In a simulator's racing tub this cross wall carries the steering unit and two driver's mirrors. Heights are from the tub's underside. The tub is 4 mm aluminium, 660 mm wide outside, with walls 440 mm high here and 8 mm inner bends at the floor. A cowl of the same width joins the wall's front face, rising to 590 mm with 94 mm shoulders. The steering unit, Ø150 mm, bolts on at 480 mm with four M8 screws on a 110 mm circle. Its wheel stands about 270 mm toward the driver, who may lean on it with 500 N. The mirrors belong 440 mm to each side at 560 mm height. Legs and a sliding pedal set 300 mm wide must pass beneath. Two a year, welded in.

Every feature lies in one plane, so a single 12 mm plate of 6061-T6 can hold them all. It is laser cut, and the steering and mirror holes are drilled in a jig. The laser leaves sharp edges, and legs brush past the opening and hands past the mirrors. The whole outline, opening included, therefore gets a 0.3 mm chamfer on both faces before the wall is welded in.

The lower part is 651.6 mm wide and slips between the tub's walls with 0.2 mm at each side. Its 16 mm corners clear the floor bends. Above 440 mm it widens to 660 mm, sits on the wall tops and follows the cowl's outline for the weld.

An opening 480 mm wide, up to 370 mm and open at the floor, lets legs and pedals through. It leaves a band 220 mm high for the steering unit. Leaning on the wheel twists that band with 500 × 0.27 = 135 N m, half to each side, or about 6 MPa.

Two arms 25 mm high end in plates of 150 × 100 mm for the mirrors. Glass fixed flat on them would not show what lies behind: the driver's eyes are about 900 mm back from the wall, so it would look atan(440 / 900) = 26° outward. Each mirror is therefore bought with a swivel foot, which turns it about 13° toward the driver and a little upward. The foot's M8 stud goes through a 9 mm hole in the middle of the plate, with a lock nut in front. Turned so, the inner edge of a glass 150 mm wide comes 75 × sin 13° = 17 mm nearer to the plate, so the foot is 30 mm high.

The model, in build123d:

```python
"""Dash bulkhead. It stands in the tub, carries the steering unit, and ends in two plates for mirrors.

It is drawn lying flat: y is the height from the tub's underside, and z looks back to the driver.
"""

import math
from collections import namedtuple
from build123d import *

class Bolts(namedtuple("Bolts", "pcd count m start", defaults=(30,))):
    """A circle of screws. A dowel would stand midway between two of them; this wall has none."""

    @property
    def spots(self):
        return [polar(self.pcd / 2, self.start + 360 * k / self.count) for k in range(self.count)]

    @property
    def dowel(self):
        return [polar(self.pcd / 2, self.start - 180 / self.count)]


def polar(radius, angle):
    return radius * math.cos(math.radians(angle)), radius * math.sin(math.radians(angle))


CLEAR = {3: 3.4, 4: 4.5, 5: 5.5, 6: 6.6, 8: 9, 10: 11, 12: 13.5, 16: 17.5, 20: 22}
EDGE_BREAK, COVERED_D = 0.3, 25  # the chamfer on cut edges that a hand meets, and the largest hole that goes without
TUB_W, TUB_T, TUB_BEND, TUB_REAR, TUB_DASH, TUB_NOSE = 660, 4, 8, -780, 320, 1000
TUB_SIDE = [(TUB_REAR, 610), (-450, 610), (-270, 520), (150, 520), (TUB_DASH, 440), (TUB_NOSE, 440)]
COWL_H, COWL_R, BULKHEAD_T, LEG_HOLE, LEG_SILL = 150, 90, 12, (480, 330), 40
MIRROR_X, MIRROR_Z, MIRROR_W, MIRROR_H, MIRROR_M = 440, 560, 150, 100, 8  # the last is the stud of a mirror's swivel foot
WHEEL_Z = 480
WHEEL_BOLTS = Bolts(110, 4, 8, 45)
FLOOR_R = 20


def open_rims(face):
    """A plate's windows, then its outline; screw heads cover the smaller holes."""
    windows = [wire for wire in face.inner_wires() if wire.length > math.pi * COVERED_D]
    return [*sorted(windows, key=lambda wire: wire.bounding_box().center().X), face.outer_wire()]


def cut_edges(part):
    return [edge for face in part.faces().filter_by(Plane.XY) for wire in open_rims(face) for edge in wire.edges()]


def plate(face, thickness, broken=False):
    """A flat piece, half of its thickness to each side of its plane."""
    with BuildPart() as part:
        extrude(face, thickness / 2, both=True)
        if broken:
            chamfer(cut_edges(part), EDGE_BREAK)
    return part.part


def shifted(spots, x, y):
    return [(x + u, y + v) for u, v in spots]


TUB_LOW = TUB_SIDE[-1][1]


def arch(width, low, high, radius):
    """A bulkhead's outline with round shoulders."""
    with BuildSketch() as sketch:
        with Locations((0, low)):
            Rectangle(width, high - low, align=(Align.CENTER, Align.MIN))
        fillet(sketch.vertices().group_by(Axis.Y)[-1], radius)
    return sketch.sketch


inner = TUB_W - 2 * TUB_T
with BuildSketch() as face:
    add(arch(TUB_W, TUB_LOW, TUB_LOW + COWL_H, COWL_R + TUB_T))
    with BuildSketch() as foot:
        with Locations((0, TUB_T)):
            Rectangle(inner - 0.4, TUB_LOW, align=(Align.CENTER, Align.MIN))
        fillet(foot.vertices().group_by(Axis.Y)[0], 2 * TUB_BEND)
    with Locations((0, MIRROR_Z - MIRROR_H / 3)):
        Rectangle(2 * MIRROR_X, MIRROR_H / 4)
    with Locations((MIRROR_X, MIRROR_Z), (-MIRROR_X, MIRROR_Z)):
        RectangleRounded(MIRROR_W, MIRROR_H, FLOOR_R)
        Circle(CLEAR[MIRROR_M] / 2, mode=Mode.SUBTRACT)
    RectangleRounded(LEG_HOLE[0], 2 * (LEG_HOLE[1] + LEG_SILL), COWL_R, mode=Mode.SUBTRACT)  # open to the floor, for the pedals
    with Locations(*shifted(WHEEL_BOLTS.spots, 0, WHEEL_Z)):
        Circle(CLEAR[WHEEL_BOLTS.m] / 2, mode=Mode.SUBTRACT)

result = plate(face.sketch, BULKHEAD_T, broken=True)
```
